A fitter without a torque wrench tightens a connector's M8 bolt through this part, which must release by itself at 17 to 23 N·m at room temperature and still let the bolt be undone later. It takes ordinary 13 mm and 17 mm sockets, and drives a steel hexagon 12 mm across flats and 10 high with chamfered corners. Taking the underside of that hexagon as datum, a conical spring washer 18 mm across fills the 2.6 mm below it and flattens by up to 0.6, on a flat steel washer 24 mm across. It works outdoors in rain, is fitted between -20 and +55 °C, and 200,000 are used a year.

Two hexagons with a weak neck between them do both jobs: the 13 mm one breaks off, and the 17 mm one stays for removal. I mould them in one shot over the bolt's head, so the plastic bears on its full height and locks round its chamfered corners. The wall over the flats is about 2.4 mm.

The neck is 11.8 mm outside, with a round root of 0.8 mm radius and a 7.6 mm bore. At 66 MPa in shear it yields at its skin at 18 N·m and right through at 21. The bore comes from a core pin, so the torque can be trimmed by changing the pin after breaking samples.

PBT-GF30 keeps its strength in the damp, but not with temperature: I expect about 15 N·m at +55 °C and 24 at -20, to be tested. The 23 mm flange is hollowed for the spring washer and stands 1 mm off the flat one, more than the 0.6 of flattening.

CAD program (CadQuery, mm):

```python
"""Shear head, the 13 mm hexagon on top.

z = 0 is the flange's underside; the underside of the steel hexagon, the brief's datum, is at z = RECESS, 1.6 mm up.
"""

import math

import cadquery as cq

GUIDE_PLAY = 0.4
HEX_CHAMFER = 0.8
HEAD_AF = 12
HEAD_H = 10
DISC_D = 18
DISC_H = 2.6
FLANGE_D, FLANGE_H, FLANGE_LIFT, REMOVAL_AF = 23, 3.7, 1, 17
RECESS = DISC_H - FLANGE_LIFT
DRIVE_AF, DRIVE_H, DRIVE_TURN, SPANNER_PLAY = 13, 10.5, 10, 0.1
NECK_Z, NECK_H, NECK_D, NECK_BORE = 15.2, 1.6, 11.8, 7.5  # 66 MPa in shear: 18 N m at its skin, 21 right through


def neck_groove(reach):
    """The ring between the two hexagons, whose round root breaks."""
    r, flat = (NECK_D + NECK_H) / 2, REMOVAL_AF / 2
    return (
        cq.Workplane("XZ", origin=(0, 0, NECK_Z))
        .moveTo(r, NECK_H / 2)
        .lineTo(flat, NECK_H / 2 + 0.3)
        .lineTo(flat + 2, NECK_H)
        .lineTo(reach, NECK_H)
        .lineTo(reach, -NECK_H)
        .lineTo(flat + 2, -NECK_H)
        .lineTo(flat, -NECK_H / 2 - 0.3)
        .lineTo(r, -NECK_H / 2)
        .threePointArc((NECK_D / 2, 0), (r, NECK_H / 2))
        .close()
        .revolve(360, (0, 0, 0), (0, 1, 0))
    )


def head_hollow():
    """The shear head's recess for the conical washer."""
    # the bolt's bearing face stands proud
    return cq.Workplane("XY").circle(DISC_D / 2 + GUIDE_PLAY).extrude(RECESS + 0.1, taper=3)


def spanner_hexagon(flats, turn=0):
    """A hexagon with rounded corners, the first of them turned from +x."""
    r = flats / 2 / math.cos(math.pi / 6)
    angles = [math.radians(turn + 60 * i) for i in range(7)]
    return (
        cq.Sketch()
        .polygon([(r * math.cos(a), r * math.sin(a)) for a in angles])
        .vertices()
        .fillet(0.5)
    )


def head_moulding():
    """The shear head as its mould shapes it, before the bolt's head takes its room."""
    flange = cq.Workplane("XY").circle(FLANGE_D / 2).extrude(FLANGE_H, taper=0.5)
    removal = (  # ISO 272, 17 across flats
        cq.Workplane("XY")
        .placeSketch(spanner_hexagon(REMOVAL_AF - SPANNER_PLAY))
        .extrude(NECK_Z, taper=0.5)
    )
    drive = (  # ISO 272, 13 across flats
        cq.Workplane("XY", origin=(0, 0, NECK_Z))
        .placeSketch(spanner_hexagon(DRIVE_AF - SPANNER_PLAY, DRIVE_TURN))
        .extrude(DRIVE_H, taper=0.5)
        .faces(">Z")
        .edges()
        .chamfer(0.3)
    )
    bore = (  # the bore sets the neck's section
        cq.Workplane("XY", origin=(0, 0, HEAD_H))
        .circle(NECK_BORE / 2)
        .extrude(NECK_Z + DRIVE_H, taper=-0.5)
    )
    return (
        flange.union(removal)
        .union(drive)
        .cut(neck_groove(REMOVAL_AF))
        .cut(head_hollow())
        .cut(bore)
    )


def hexagon(flats, height):
    """An M8 hexagon with both ends chamfered at 30 degrees."""
    r = flats / 2
    turned = (
        cq.Workplane("XZ")
        .polyline([
            (0, 0),
            (r - 0.1, 0),
            (r + 1.3, HEX_CHAMFER),
            (r + 1.3, height - HEX_CHAMFER),
            (r - 0.1, height),
            (0, height),
        ])
        .close()
        .revolve(360, (0, 0, 0), (0, 1, 0))
    )
    return cq.Workplane("XY").polygon(6, flats / math.cos(math.pi / 6)).extrude(height).intersect(turned)


result = head_moulding().cut(hexagon(HEAD_AF, HEAD_H).translate((0, 0, RECESS)))
```
